Spilled soup must not run out of a delivery robot's cargo tray when the doors open, so the tray's open front needs a low dam. The tray is 2.5 mm stainless 304. Its floor's front edge is an arc of 714 mm radius, bulging forward, and ends at two side walls 391 mm apart inside, which rise from the floor with a 2.5 mm inner bend radius. The shut doors' inner faces follow the same centre at 717 mm. The floor is about 625 mm deep and has to hold 2 litres when level. Staff lift meal trays over the dam, so it may stand no more than 20 mm above the floor. It is wiped with disinfectant daily; 200 a year.

Two litres on 391 x 625 mm stand 8.2 mm deep. A lip 12.5 mm above the floor holds 3 litres and is still easy to lift a tray over.

It is a strip of the tray's own 2.5 mm stainless 304, laser-cut and rolled to 714 mm outside, flush with the floor's edge and 3 mm from the doors. Plate rolls leave the ends of a strip straight, so the last 20 mm at each end is designed straight. That departs from the arc by only 20² / (2 x 714) = 0.3 mm, which the weld closes.

The lower corners are rounded to 3 mm to clear the 2.5 mm bends where the side walls rise. The strip is then welded tight along the floor and up both ends. On a ramp, nose down, it holds back far less than 2 litres.

The part in OpenSCAD (millimetres):

```openscad
/*
Tray lip. Rolled to follow the doors at 3 mm; the rolls leave its ends straight.

The origin lies on the ground between the robot's drive wheels, and the doors face -y.
The top of the tray's floor, on which the lip stands, is at z = 253.5; the arc's centre is at x = 0, y = 284.
*/

$fn = 96;

FRONT = -436;
FRONT_R = 720;
UPPER_Z = 220;
UPPER_T = 5;
FRAME_Z = UPPER_Z + UPPER_T;
TUBE = 25;
CARGO_W = 406;
LINER_T = 1;
LINER_Z = FRAME_Z + TUBE;
FLOOR_Z = LINER_Z + LINER_T;
FLOOR_T = 2.5;
FLOOR_LIP = 15;
FLOOR_GAP = 5;
FLOOR_W = CARGO_W - 2 * FLOOR_GAP;
LIP_INSET = 6;
LIP_FLAT = 20;

LIP_R = FRONT_R - LIP_INSET;
LIP_TURN = asin((FLOOR_W / 2 - FLOOR_T) / norm([LIP_R, LIP_FLAT])) - atan2(LIP_FLAT, LIP_R);

t = FLOOR_T;
centre = FRONT + FRONT_R;
floor_top = FLOOR_Z + FLOOR_T;
corner_r = t + 0.5;
steps = 96;
eps = 0.01;

// One face of the sheet, from -x to +x: an arc about the origin with a straight, tangent end on each side.
function face_line(r) =
    let (x = r * sin(LIP_TURN) + LIP_FLAT * cos(LIP_TURN),
         y = -r * cos(LIP_TURN) + LIP_FLAT * sin(LIP_TURN))
    concat(
        [[-x, y]],
        [for (i = [0 : steps])
            let (a = LIP_TURN * (2 * i / steps - 1))
            [r * sin(a), -r * cos(a)]],
        [[x, y]]
    );

module section() {
    outer = face_line(LIP_R);
    inner = face_line(LIP_R - t);
    polygon(concat(outer, [for (i = [len(inner) - 1 : -1 : 0]) inner[i]]));
}

// Rounds the lower corner of the +x end.
module corner_cutter() {
    rotate(LIP_TURN)
        translate([LIP_FLAT - corner_r, -LIP_R - eps, 0])
            difference() {
                translate([0, 0, -eps])
                    cube([corner_r + eps, t + 2 * eps, corner_r + eps]);
                translate([0, -eps, corner_r])
                    rotate([-90, 0, 0])
                        cylinder(r = corner_r, h = t + 4 * eps);
            }
}

translate([0, centre, floor_top])
    difference() {
        linear_extrude(FLOOR_LIP - t)
            section();
        for (m = [0, 1])
            mirror([m, 0, 0])
                corner_cutter();
    }
```
